A round nylon housing covers the roll motor at the back of a robot's elbow, and its rear end is open. Close it.

Take the housing's axis and its end face as datum. The housing is 47 mm outside and 43.4 mm inside, with a rebate in the mouth 45.2 mm across and 2.2 mm deep. A circuit board sits just inside. Its screw heads reach 0.1 mm past the end face, within 17.5 mm of the axis. Nothing may touch them.

For service the whole housing slides off to the rear, so your piece need not open by itself. The elbow swings near the user, so the end should have no sharp corner. It is painted with the housing. There is no load beyond a knock, and the room is dry. One per robot, 200 robots a year.

Since the housing comes off whole, the cap can be bonded and needs no screws. I print it in PA12, the housing's own material, so both take paint alike.

A lip 0.85 mm thick and 2 mm long enters the rebate with 0.15 mm of room for adhesive. It stops 0.2 mm short of the rebate's floor, so the cap seats on the end face and the seam closes.

The cap stands only 3 mm beyond the housing. Its edge is bevelled by 3 mm over nearly the full height, which removes the corner a hand would meet. The inside follows the bevel and leaves an end wall of 1.3 mm. That puts the inner face 1.7 mm past the housing's end, 1.6 mm clear of the screw heads.

The model, in CadQuery:

```python
"""Rear cap. The housing's axis is x and its end face lies at x = 61; the cap stands out toward +x."""

import cadquery as cq

HOUSING_R = 23.5
HOUSING_WALL = 1.8
HOUSING_REAR = 61
REAR_CAP_T = 3


def spin(outline):
    """Revolves (radius, height) points."""
    section = cq.Workplane("XY").polyline([(height, radius) for radius, height in outline]).close()
    return section.revolve(360, (0, 0, 0), (1, 0, 0))


bore, end = HOUSING_R - HOUSING_WALL, HOUSING_REAR + REAR_CAP_T
lip = bore + HOUSING_WALL / 2 - 0.15
cap = spin([(0, end - 1.3), (bore - 1.8, end - 1.3), (bore - 0.1, HOUSING_REAR), (bore - 0.1, HOUSING_REAR - 2), (lip, HOUSING_REAR - 2),
            (lip, HOUSING_REAR), (HOUSING_R, HOUSING_REAR), (HOUSING_R, HOUSING_REAR + 0.3), (HOUSING_R - REAR_CAP_T, end), (0, end)])

result = cap
```
